In a printer's hot end, this piece joins the heater block to the heat sink and leads a PTFE tube of 4 mm outside diameter through to the nozzle. Heights are from the nozzle's tip, along the filament. The block has an M6 thread right through, from 8.5 to 18 mm, and the nozzle fills it up to 13 mm and must seal against this piece.

The sink starts at 22 mm, with a 7 mm bore up to 35, and an M3 set screw enters that bore from the side at 25 mm. The block runs at up to 250 °C, and the sink should stay near 50. The filament pushes with 38 N; separate screws between block and sink take the torque of tightening the nozzle. Ten a year.

The piece must join two bodies that are 200 °C apart and 4 mm from each other, and carry little heat between them. Stainless steel 303 conducts poorly, about 16 W/m K, and turns well.

Between block and sink it is necked to 4.75 mm over 3 mm. With the 4.1 mm bore, 4.5 mm² of steel remains, which passes about 16 x 4.5e-6 x 200 / 0.003 = 4.8 W. Left at 6 mm, it would pass 16 W. The wall is only 0.33 mm, which is acceptable because the neck sees no tightening torque; 38 N pulls on it with 8 MPa.

The lower end is threaded M6 and faced at 13 mm, where the nozzle seals. The upper shank is 6.96 mm and slides into the sink, where the set screw holds it. The bore runs through at one size, so the tube meets no step, and its upper mouth is chamfered to lead the tube in.

CAD program (FreeCAD, mm):

```python
"""Throat. M6 in the block, a thin neck that holds the heat back, and a shank in the sink; the PTFE tube lines it right down to the nozzle"""

import FreeCAD as App
import Part
from FreeCAD import Vector

SINK_Z0 = 22
HOT_Z0 = 8.5
HOT_T = 9.5
THROAT_D = 7
THROAT_Z0 = 13
THROAT_Z1 = 35
THROAT_NECK = 4.75
THROAT_BORE = 4.1
THROAT_SHANK, THROAT_HOT, THROAT_COLD = THROAT_D - 0.04, HOT_Z0 + HOT_T + 0.5, SINK_Z0 - 0.5


def turned(points):
    """A half section in (radius, z), turned about z."""
    section = [Vector(x, 0, z) for x, z in points]
    face = Part.Face(Part.makePolygon(section + section[:1]))
    return face.revolve(Vector(0, 0, 0), Vector(0, 0, 1), 360)


hot, cold, r = THROAT_HOT, THROAT_COLD, THROAT_SHANK / 2
throat = turned([(THROAT_BORE / 2, THROAT_Z0), (2.4, THROAT_Z0), (3, THROAT_Z0 + 0.6), (3, hot), (THROAT_NECK / 2, hot), (THROAT_NECK / 2, cold), (r, cold),
                 (r, THROAT_Z1 - 0.4), (r - 0.4, THROAT_Z1), (THROAT_BORE / 2 + 0.4, THROAT_Z1), (THROAT_BORE / 2, THROAT_Z1 - 0.4)])

result = throat
Part.show(result)
```
